A machine table runs on profile rails, and each rail needs a straight side to be pushed against while it is screwed down. Design that side stop. Heights count from the bed girder's top; the datum plane is the rail's side.

- The rail is 34 mm wide and 3,080 mm long. It stands on a steel seat whose finished top is at 24.5 mm.
- The seat's edge lies 0.5 mm inside the datum plane, under the rail.
- The guide blocks overhang the rail on both sides along its whole length, with their undersides at 32 mm.
- The flat top of the girder reaches at least 17 mm beyond the datum plane.
- Side load up to 1.2 kN at one guide block, 112 mm long.
- Seat and stop can be ground in one setting, with 0.5 mm to take off.
- 120 a year.

The stop has to be straight over three metres, but it carries little: 1.2 kN over 112 x 5 mm is about 2 MPa. Plain S235 flat bar, sawn to 3,080 mm and welded on edge beside the seat, is enough. Accuracy comes from grinding it after welding. As there is only 0.5 mm to take off, the frame is welded, stress relieved and straightened before it gets seat and bar. These are set on it true to 0.2 mm, which leaves 0.3 mm for the pull of their own welds: short stitches, not one long bead. The frame is then relieved again before it is ground, so that the ground face stays straight.

The bar is 10 mm wide, which leaves at least 7 mm of flat girder outside it for the weld. Welding along that outer foot keeps the bead out of the rail's corner.

It stands 29.5 mm high, so 5 mm shows above the seat. That gives the rail a side to bear on and passes 2.5 mm under the guide blocks.

The bar's inner face first lies against the seat's edge, 0.5 mm past the datum plane. Only the 5 mm above the seat is ground back to the plane, in the same setting as the seat's top, so both faces are true to each other.

CAD program (OpenSCAD, mm):

```openscad
// Y datum strip.

$fn = 96;

GRIND = 0.5;
SEAT_T = 25 - GRIND;
DATUM_W = 10;  // width of the strip against which the rail is pushed
DATUM_H = 5;   // its height above the seat
Y_RAIL_L = 3080;

eps = 0.01;

difference() {
    translate([-Y_RAIL_L / 2, GRIND - DATUM_W, 0])
        cube([Y_RAIL_L, DATUM_W, SEAT_T + DATUM_H]);

    translate([-Y_RAIL_L / 2 - eps, 0, SEAT_T])
        cube([Y_RAIL_L + 2 * eps, GRIND + eps, DATUM_H + eps]);
}
```
